- Central body of a crop-spreading quadcopter: joins four arms, four legs and the electronics. 3,000 a year.
- Datum: centre axis; x across, y along, z from the ground.
- Arms: 40 mm tubes, axes at z 755, at 45 degrees to x and y, inner ends at radius 88. Their lower walls have M4 holes at radii 98 and 124.
- Each arm brings up to 205 N of upward thrust at radius 681.
- Leg fittings meet the underside at z 705, centred on x ±113, y ±72, each with four M4 screws at ±11, ±17.5. Each pulls down with up to 150 N in flight; a hard landing pushes it up with at most 272 N.
- A 2 mm deck closes the top, its upper face at z 781; M3 screws at (±118, ±26) and, shared with the canopy, (±34, ±136).
- Inside: a 100 mm square power board at z 716, screws at (±44, ±10). Its leads run to every arm.
- Through the floor: a 40 x 20 battery socket at (0, -112), with screws at x ±27, and an M12 gland at (108, 0).
- Through the nose, which points to -y: a status lamp in an 8 mm hole at x 0, z 766.
- Seals: the canopy's gasket lies on the rim, at z 781; a rubber sleeve on each arm grips a 48 mm ring that ends at radius 172.
- Rain, dust, 0 to 40 °C.

Thrust bends each arm about the point where it leaves the body, so the two supports must stand far apart. A ring in the outer wall holds the tube near radius 172, and two saddles carry it at 98 and 124. Thrust presses the tube's inner end down on the saddles, so in flight the screws mainly locate it. In a hard landing the arm's weight lifts that end, and the screws hold it. Even if a leg's whole 272 N went to the arm's tip, 272 x 0.509 = 138 N m would pull the inner screw with about 1.3 kN. That is 10 MPa of shear round its 5 x 8 mm insert, which the plastic bears.

Opposite arms then try to fold the body upward. At radius 85 the moment is 205 x 0.596 = 122 N m, or about 1.7 kN over the 70 mm depth. An eight-sided inner wall, 3.7 mm thick at its foot and 2.2 mm at its top, carries this round the middle. It is notched for leads, so paired buttresses steady it there.

Injection moulding in PA6-GF30 puts walls, saddles and screw bosses in one piece. The outer wall is 3 mm with 1.5 degrees of draft; ribs are 2.4 to 3.4 mm at their feet. Slides form the arm holes tapered and undersize, and they are then bored to 40.1 mm. The 32 mm holes that let each arm's leads through the inner wall are cut after moulding too, as is the status lamp's. Holes for brass inserts take the deck, leg and arm screws; the board's tapping screws go straight into the plastic.

The model, in CadQuery:

```python
"""Fuselage."""

import math
import cadquery as cq

DRAFT = 1  # degrees, on moulded walls
RIB_DRAFT = 0.6
WALL = 3  # of the nylon mouldings
TAPPING_PILOT = 2.3
LEAD_IN = 1
ARM_Z = 755
ARM_ANGLES = (-45, 45, 135, 225)  # front left, rear left, rear right, front right
ARM_D = 40
ARM_BORE = 40.1
ROOT_BOLTS_R = (98, 124)
SEAL_R = 172
TUB_Z, RIM_Z, TUB_DRAFT = 705, 781, 1.5
TUB_PLAN, TUB_CORNER = [(140, 88), (88, 140), (42, 166)], 16  # one quarter of the floor
RING_D = 48
CHANNEL_Y, CRADLE_TOP, RIB_T, WEB_T = 22.5, 746, 2.4, 3.4
KEEP_R, KEEP_T, KEEP_HOLE, NOTCH_Z, NOTCH_W = 85.5, 3.7, 32, 767, 32  # the inner wall that ties the arms together
BUTTRESS_Y, BUTTRESS_T = 22, 2.8  # two beside each notch keep that wall from buckling
DECK_T = 2
DECK_SCREWS = [(x, y) for x in (-118, 118) for y in (-26, 26)]
CANOPY_SCREWS = [(x, y) for x in (-34, 34) for y in (-136, 136)]
POWER_BOARD_Z = 716
POWER_SCREWS = [(x, y) for x in (-44, 44) for y in (-10, 10)]
INLET_Y, INLET_W, INLET_D, INLET_SCREW_X = -112, 40, 20, 27  # panel socket with 12 mm contacts
HARNESS_GLAND = (108, 0)
STATUS_LAMP_Z = 11
STATUS_LAMP_D = 8
SKID_X = 405
SKID_Z = 18
LEG_Y, SPLAY = 72, 23
SOCKET_SCREWS = [(x, y) for x in (-11, 11) for y in (-17.5, 17.5)]


def tan(degrees):
    return math.tan(math.radians(degrees))


def polar(radius, degrees):
    return radius * math.cos(math.radians(degrees)), radius * math.sin(math.radians(degrees))


def post(places, z0, z1, d, lean=DRAFT):
    """Round bosses or holes, d across at z0 and narrowing toward z1."""
    high, foot, way = abs(z1 - z0), cq.Vector(0, 0, z0), cq.Vector(0, 0, z1 - z0)
    if lean:
        pin = cq.Solid.makeCone(d / 2, d / 2 - high * tan(lean), high, foot, way)
    else:
        pin = cq.Solid.makeCylinder(d / 2, high, foot, way)
    return cq.Workplane("XY").pushPoints(places).eachpoint(lambda place: pin.moved(place))


def bore(places, z0, z1, d, lean=0):
    return post(places, z0, z1, d, lean)


def cross_hole(start, way, d, depth):
    return cq.Workplane(obj=cq.Solid.makeCylinder(d / 2, depth, cq.Vector(*start), cq.Vector(*way)))


def drafted(outline, z0, z1, draft):
    """A solid with the given outline at z0, narrowing toward z1."""
    end = outline.offset2D(-abs(z1 - z0) * tan(draft), "intersection")[0]
    return cq.Workplane(obj=cq.Solid.makeLoft([outline.translate(cq.Vector(0, 0, z0)), end.translate(cq.Vector(0, 0, z1))], True))


RIM_GROWTH = (RIM_Z - TUB_Z) * tan(TUB_DRAFT)
DECK_Z = RIM_Z - DECK_T
KEEP_SIDE = (KEEP_R + CHANNEL_Y) / math.sqrt(2)
FLOOR_Z = TUB_Z + WALL
LEG_TOP_X = SKID_X - (TUB_Z - SKID_Z) * tan(SPLAY)
LEG_INSERTS = [(side * (LEG_TOP_X + x), side * (leg + y)) for side in (1, -1) for leg in (-LEG_Y, LEG_Y) for x, y in SOCKET_SCREWS]
ROOT_INSERT_Z = ARM_Z - ARM_D / 2
INLET_SCREWS = [(x, INLET_Y) for x in (-INLET_SCREW_X, INLET_SCREW_X)]


def rim_outline(grow=0.0):
    """The fuselage's outline at its rim."""
    half = [(x, -y) for x, y in TUB_PLAN[::-1]] + TUB_PLAN
    points = half + [(-x, -y) for x, y in half]
    floor = cq.Face.makeFromWires(cq.Wire.makePolygon([cq.Vector(x, y, 0) for x, y in points], close=True))
    return floor.fillet2D(TUB_CORNER, floor.Vertices()).outerWire().offset2D(RIM_GROWTH + grow)[0]


def tub_body(inset=0.0):
    body = drafted(rim_outline(-inset), RIM_Z, TUB_Z + inset, TUB_DRAFT)
    return body.faces("<Z").edges().fillet(5 - inset)


def keep_wall():
    """An eight-sided wall from floor to deck. Thrust presses its top together and stretches the floor; leads cross it at the notches."""
    corners = [polar(math.hypot(KEEP_R, y), angle + math.degrees(math.atan2(y, KEEP_R))) for angle in ARM_ANGLES for y in (-CHANNEL_Y, CHANNEL_Y)]
    middle = cq.Wire.makePolygon([cq.Vector(x, y, 0) for x, y in corners], close=True)
    outer, inner = [
        drafted(middle.offset2D(side * KEEP_T / 2, "intersection")[0], FLOOR_Z - 1, DECK_Z, side * RIB_DRAFT)
        for side in (1, -1)
    ]
    keep = outer.cut(inner)
    for plane in ("XZ", "YZ"):
        notch = (
            cq.Workplane(plane)
            .polyline([(-NOTCH_W / 2, NOTCH_Z), (NOTCH_W / 2, NOTCH_Z), (NOTCH_W / 2 + 16, DECK_Z), (-NOTCH_W / 2 - 16, DECK_Z)])
            .close()
            .extrude(KEEP_R, both=True)
        )
        keep = keep.cut(notch)
    return keep


def buttresses():
    """Webs from the inner wall's notched sides, through the screw towers, to the outer wall."""
    feet = [(math.copysign(KEEP_SIDE, x), math.copysign(BUTTRESS_Y, y)) for x, y in DECK_SCREWS] + [(math.copysign(BUTTRESS_Y, x), math.copysign(KEEP_SIDE, y)) for x, y in CANOPY_SCREWS]
    length = SEAL_R - KEEP_SIDE
    webs = cq.Workplane("XY")
    for foot, tower in zip(feet, DECK_SCREWS + CANOPY_SCREWS):
        plane = cq.Plane(
            origin=(foot[0], foot[1], FLOOR_Z - 1),
            xDir=(tower[0] - foot[0], tower[1] - foot[1], 0),
            normal=(0, 0, 1),
        )
        web = (
            cq.Workplane(plane)
            .moveTo(length / 2 - 0.5, 0)
            .rect(length, BUTTRESS_T)
            .extrude(NOTCH_Z - FLOOR_Z + 1, taper=RIB_DRAFT)
        )
        webs = webs.union(web)
    return webs


def arm_cradle():
    """A channel from the inner wall to the outer, and in it two saddles with bolt bosses, that carry an arm tube along +x."""
    bolts = [(x, 0) for x in ROOT_BOLTS_R]
    channel = (
        cq.Workplane("XY", origin=(0, 0, FLOOR_Z - 1))
        .pushPoints([((KEEP_R + SEAL_R) / 2 - 0.5, y) for y in (-CHANNEL_Y, CHANNEL_Y)])
        .rect(SEAL_R - KEEP_R + 1, WEB_T)
        .extrude(DECK_Z - FLOOR_Z + 1, taper=RIB_DRAFT)
    )
    saddles = (
        cq.Workplane("XY", origin=(0, 0, FLOOR_Z - 1))
        .pushPoints(bolts)
        .rect(RIB_T, 2 * CHANNEL_Y)
        .extrude(CRADLE_TOP - FLOOR_Z, taper=RIB_DRAFT)
    )
    arm = cq.Workplane("YZ", origin=(0, 0, ARM_Z)).circle(ARM_D / 2).extrude(SEAL_R + 10)
    return (
        channel.union(saddles)
        .cut(arm)
        .union(post(bolts, FLOOR_Z - 1, ROOT_INSERT_Z, 10, RIB_DRAFT))
        .cut(bore(bolts, ARM_Z, ROOT_INSERT_Z - 8, 5))
        .cut(bore(bolts, ROOT_INSERT_Z - 8, FLOOR_Z - 1, 4.8, RIB_DRAFT))
    )


def arm_bore():
    """The hole for an arm, with its lead-in, inward from x = 0."""
    r = ARM_BORE / 2
    return (
        cq.Workplane("XZ")
        .polyline([(-16, 0), (-16, r), (-LEAD_IN, r), (1, r + LEAD_IN + 1), (1, 0)])
        .close()
        .revolve(360, (0, 0, 0), (1, 0, 0))
    )


def turn(part, angle):
    return part.rotate((0, 0, 0), (0, 0, 1), angle)


cradle = arm_cradle()
cradles = buttresses()
for angle in ARM_ANGLES:
    cradles = cradles.union(turn(cradle, angle))
cradles = cradles.intersect(tub_body(WALL / 2))

tub = tub_body()
ring = cq.Workplane(obj=cq.Solid.makeCone(RING_D / 2 + 0.2, RING_D / 2, 12, cq.Vector(SEAL_R - 12, 0, ARM_Z), cq.Vector(1, 0, 0)))
for angle in ARM_ANGLES:  # the rings in which the arms leave the body
    tub = tub.union(turn(ring, angle))
tub = tub.cut(tub_body(WALL))
arm_hole = arm_bore().translate((SEAL_R, 0, ARM_Z))
for angle in ARM_ANGLES:
    tub = tub.cut(turn(arm_hole, angle))
tub = tub.union(cradles).union(keep_wall())

tub = (
    tub.union(post(DECK_SCREWS + CANOPY_SCREWS, FLOOR_Z - 1, DECK_Z, 11.5, RIB_DRAFT + 0.2))  # towers, cored from below
    .cut(bore(DECK_SCREWS + CANOPY_SCREWS, TUB_Z, DECK_Z - 10, 6.8, RIB_DRAFT + 0.2))
    .cut(bore(DECK_SCREWS + CANOPY_SCREWS, DECK_Z, DECK_Z - 7.5, 4))
    .union(post(LEG_INSERTS, FLOOR_Z - 1, TUB_Z + 12, 9.4))
    .cut(bore(LEG_INSERTS, TUB_Z, TUB_Z + 9.8, 5))
    .union(post(POWER_SCREWS + INLET_SCREWS, FLOOR_Z - 1, POWER_BOARD_Z, 6.6))
    .cut(bore(POWER_SCREWS, POWER_BOARD_Z, TUB_Z + 1.5, TAPPING_PILOT))
    .cut(bore(INLET_SCREWS, TUB_Z, TUB_Z + 7.5, TAPPING_PILOT))
)

inlet = (
    cq.Workplane("XY", origin=(0, INLET_Y, TUB_Z))
    .rect(INLET_W + 0.4, INLET_D + 0.4)
    .extrude(WALL)
    .edges("|Z")
    .fillet(4)
)
tub = tub.cut(inlet).cut(bore([HARNESS_GLAND], TUB_Z, FLOOR_Z, 12.2))

tub = tub.cut(cross_hole((0, -150, ARM_Z + STATUS_LAMP_Z), (0, -1, 0), STATUS_LAMP_D, 30))
for angle in ARM_ANGLES:  # for the arms' leads and plugs
    tub = tub.cut(cross_hole((*polar(KEEP_R + KEEP_T, angle), ARM_Z), (*polar(-1, angle), 0), KEEP_HOLE, 2 * KEEP_T))

result = tub
```
